We need a block for the middle of a quadcopter frame, 400 a year. It holds up the flight boards and steadies four arms.

The datum is the frame's centre, x forward. The arms are 5 mm thick and clamped between two plates; the block lies in the same gap and must take none of the clamping. Each arm's root has a square inner corner, its faces 13.75 mm from the centre in x and y, with R3.75 between them. At front and rear, the roots' ends slant at 45 degrees from (13.75, 5.5) to (17.35, 1.9), and mirrored. In a side knock the roots should come to rest on the block.

Four M3 screws stand up from it at x, y = ±10, with their heads below, and carry 50 g of boards at up to 13 g. The lower plate has windows that take these four heads. The upper plate offers M3 threads at (±14, 0). A battery strap, 20 mm wide and 2 mm thick, crosses the lower plate along y at the centre and needs room above it.

Threads that hold the boards call for metal, and the loads are small: 50 g at 13 g is about 6.4 N. I mill the block from 6061-T6 bar and anodise it black.

It is 4.7 mm thick, 0.3 mm less than the arms, so the plates can't grip it. The body is 27.4 mm square with R3.7 corners, which leaves 0.05 mm to each root. A pointed nose at front and rear, 1.8 mm thick, lies between two roots and stops them both.

The four M3 threads run through the full 4.7 mm, about nine turns. Along the middle, the underside is relieved to a 1.8 mm web. With the 0.3 mm gap below, that gives 3.2 mm of height for the 2 mm strap, and the heads of the two fixing screws lie in the same relief. Four windows take out metal between the threads.

The part in CadQuery (millimetres):

```python
"""Centre key."""

import cadquery as cq

ARM_T = 5
EDGE = 0.3  # chamfer on milled edges and holes
KEY_SCREW_X = 14
STACK = 20  # 20 x 20 pattern of the flight boards' M3 screws
M3 = 3
M3_CLOSE = 3.1
CORNERS = [(1, -1), (-1, -1), (-1, 1), (1, 1)]  # front right, rear right, rear left, front left
STACK_HOLES = [(sx * STACK / 2, sy * STACK / 2) for sx, sy in CORNERS]
KEY_HOLES = [(KEY_SCREW_X, 0), (-KEY_SCREW_X, 0)]
KEY_T = ARM_T - 0.3  # thinner than any arm, so that the plates clamp the arms alone
KEY_CORNER_R = 3.7
KEY_HALF = STACK / 2 + KEY_CORNER_R
KEY_NOSE, KEY_NOSE_R = 5.5, 3.5  # a pointed nose at each end, which stops two arms in a crash
KEY_WINDOW, KEY_WINDOW_Y = (8, 9, 2), 8.1  # length, width, corner radius; the bridge between the two roofs the strap
KEY_SIDE_WINDOW, KEY_SIDE_X = (5.6, 13.6, 2), 8.2
KEY_WEB = 1.8  # left above the relief in its underside, where the strap and the key's screw heads lie
KEY_RELIEF = [(20, 7), (7, KEY_WINDOW_Y + KEY_WINDOW[1] / 2)]  # half length, half width of the two bars of a cross
KEY_RELIEF_R = 2


def windows(points, length, width, radius):
    """Cutters for rounded rectangular windows centred on the points."""
    return cq.Workplane("XY").pushPoints(points).rect(length, width).extrude(KEY_T).edges("|Z").fillet(radius)


noses = (
    cq.Workplane("XY")
    .polyline([
        (KEY_HALF + KEY_NOSE, 0),
        (KEY_HALF, KEY_NOSE),
        (-KEY_HALF, KEY_NOSE),
        (-KEY_HALF - KEY_NOSE, 0),
        (-KEY_HALF, -KEY_NOSE),
        (KEY_HALF, -KEY_NOSE),
    ])
    .close()
    .extrude(KEY_T)
)

relief = cq.Workplane("XY")
for half_length, half_width in KEY_RELIEF:
    relief = relief.union(cq.Workplane("XY").rect(2 * half_length, 2 * half_width).extrude(KEY_T - KEY_WEB))
relief = relief.edges("|Z").fillet(KEY_RELIEF_R)

key = (
    cq.Workplane("XY")
    .rect(2 * KEY_HALF, 2 * KEY_HALF)
    .extrude(KEY_T)
    .union(noses)
    .edges("|Z and (not (<X or >X or <Y or >Y))")  # where the noses meet the body
    .fillet(2)
    .edges("|Z and (<X or >X)")
    .fillet(KEY_NOSE_R)
    .edges("|Z and (<Y or >Y)")
    .fillet(KEY_CORNER_R)
    .faces("<Z")
    .edges()
    .chamfer(EDGE)
    .cut(windows([(0, KEY_WINDOW_Y), (0, -KEY_WINDOW_Y)], *KEY_WINDOW))
    .cut(windows([(KEY_SIDE_X, 0), (-KEY_SIDE_X, 0)], *KEY_SIDE_WINDOW))
    .faces(">Z")
    .workplane(origin=(0, 0, 0))
    .pushPoints(KEY_HOLES)
    .hole(M3_CLOSE)
    .faces(">Z")
    .edges()
    .chamfer(EDGE)
    .cut(relief)
    .faces("<Z")
    .workplane(origin=(0, 0, 0))
    .pushPoints(STACK_HOLES)
    .cskHole(M3, M3 + 2 * EDGE, 90)  # tapped M3 for the stack screws
)

result = key
```
